At the top of a chain lift, an idler sprocket sits on an axle that can slide up and down in a slotted steel bracket. An M8 jack screw pushes the axle up from below to tighten the chain. Design what holds that screw.

Take the bracket's rear face as y 0, its middle as x 0, and the idler's centre as height 0. The screw's axis is x 0, y 11. The axle's collar has its underside at -16, and the screw is 80 mm long with a lock nut. The two strands of chain run beside it: keep within x ±26 and y 24.

The lift can pull with 1,200 N, and the idler feels both strands. The bracket is mild steel and is painted after welding. 150 robots a year, one each.

Two strands at 1,200 N push the screw down with 2.4 kN, 11 mm out from the bracket. That is a moment of 26 N·m on whatever fixes the part.

A piece of square bar welded to the bracket takes it: S235, 20 x 20 mm and 40 mm long, laid across. It is welded along its upper edge and down both ends. Its upper and lower edges are 20 mm apart, so the moment pulls at the upper 40 mm weld with 1.3 kN, which is little, and presses the lower edge against the bracket. The bar stays 6 mm inside the limit at each side, of which a 4 mm weld takes 4 mm, and 4 mm at the rear.

The M8 hole goes right through, and 20 mm of thread is two and a half diameters. It lies 1 mm off the bar's middle, at 11 mm from the bracket, where the screw's axis is. The lock nut, 15 mm over its corners, then turns under the bar with 3.5 mm to spare. That is too little for a 4 mm weld there, so the lower edge stays bare. The thread is tapped after welding, so heat can't distort it, and is masked from the paint.

CAD program (OpenSCAD, mm):

```openscad
// Tension lug. Origin in the middle of its underside, 10 mm behind the bracket's rear face and 78.1 mm below the idler's centre.

$fn = 96;

lug_size = [40, 20, 20];
eps = 0.01;

// Tapped M8 after welding
difference() {
    translate([-lug_size[0] / 2, -lug_size[1] / 2, 0])
        cube(lug_size);
    translate([0, 1, -eps])
        cylinder(d = 8, h = lug_size[2] + 2 * eps);
}
```
